Inside each side wall of a potted transformer's stainless sheet case, something must tie the cast resin block to the wall and lead its weight up to the lifting lug outside. The lug is centred 149 from the back and welded over the wall's top 35; it lifts 2000 N, and a sling leg at 60° also pulls it inward with 2000/tan 60° = 1155 N. Floor and roof are 446 apart inside, the coils come within 46.5 of the wall and need at least 10 of resin over them, and the resin is poured with the case on its back; 600 are needed a year.

The resin's bond to a smooth wall should not be all that carries the block, so this part gives it a mechanical key. It is an angle of 3 mm 316 sheet, laser cut and folded, which can be welded to the stainless wall.

The 25 leg lies on the wall. The other stands 35 into the resin, in line with the lifting lug, and leaves 11.5 to the coils. At 436 long it reaches nearly from floor to roof, so it passes behind the lug's foot and stiffens the wall against the sling's inward pull.

Seven holes of 12, at a pitch of 50, fill with resin. If these plugs alone carried the load, each sheared at both faces of the leg, their stress would be 2000/(7 × 2 × 113) = 1.3 N/mm². With the case on its back, the holes also let air out from under the leg.

CAD program (CadQuery, mm):

```python
"""Block anchor. Keys the resin to the wall, leads its weight up to the lifting lug, and backs the wall against the sling's inward pull."""

import cadquery as cq

SHEET = 2
BEND_R = 2
ANCHOR_T, ANCHOR_R, ANCHOR_L, ANCHOR_LEG = 3, 4, 436, 35  # a rib behind each lifting lug
ANCHOR_HOLES, ANCHOR_HOLE, ANCHOR_PITCH = 7, 12, 50
WALL_LEG = 25  # the leg that is welded to the wall


def wall_angle(leg, length, holes, d, t=SHEET, r=BEND_R):
    """An angle whose heel lies on the wall at the origin; the free leg stands along -y, and x points away from the case's back."""
    angle = (
        cq.Workplane("XY")
        .polyline([(-WALL_LEG, 0), (0, 0), (0, -leg), (-t, -leg), (-t, -t), (-WALL_LEG, -t)])
        .close()
        .extrude(length / 2, both=True)
        .edges(cq.selectors.NearestToPointSelector((-t, -t, 0)))
        .fillet(r)
        .edges(cq.selectors.NearestToPointSelector((0, 0, 0)))
        .fillet(r + t)
    )
    return angle.cut(cq.Workplane("YZ").pushPoints(holes).circle(d / 2).extrude(-t))


holes = [(ANCHOR_HOLE - ANCHOR_LEG, (k - (ANCHOR_HOLES - 1) / 2) * ANCHOR_PITCH) for k in range(ANCHOR_HOLES)]

result = wall_angle(ANCHOR_LEG, ANCHOR_L, holes, ANCHOR_HOLE, ANCHOR_T, ANCHOR_R)
```
